A blood-sampling needle needs a closed, sharp end that passes through rubber tube stoppers under a thrust of up to 50 N without cutting out a core. It is welded to the end of a 316 stainless tube, 2.0 mm outside and 0.6 mm inside, whose side opening begins 0.7 mm above the joint. At full stroke the joint stops 5.5 mm above the sample tube's floor, which the point must not touch; the point meets blood and rinse liquid, and the yearly need is 600.

A solid cone parts the rubber instead of punching out a disc that could block the bore. I turn it from 316 stainless, the same steel as the tube, so the weld joins like to like and both resist blood and rinse.

The base is 2 mm across, flush with the tube, so no step catches in the stopper. A straight land 0.5 mm long gives the weld some metal before the taper starts.

The whole point is 3 mm long, which leaves 2.5 mm over the sample tube's floor. A longer cone would be slimmer but would use up that clearance. Over its 2.5 mm taper the cone closes to a 0.2 mm flat, an included angle of about 40°. The small flat is less easily bent over than a true point.

CAD program (CadQuery, mm):

```python
"""Needle point, drawn tip up: z = 0 is the joint with the tube. In use it points down."""

import cadquery as cq

POINT_L = 3

# A profile of (radius, z), revolved about z.
result = (
    cq.Workplane("XZ")
    .polyline([(0, 0), (1, 0), (1, 0.5), (0.1, POINT_L), (0, POINT_L)])
    .close()
    .revolve(360, (0, 0), (0, 1))
)
```
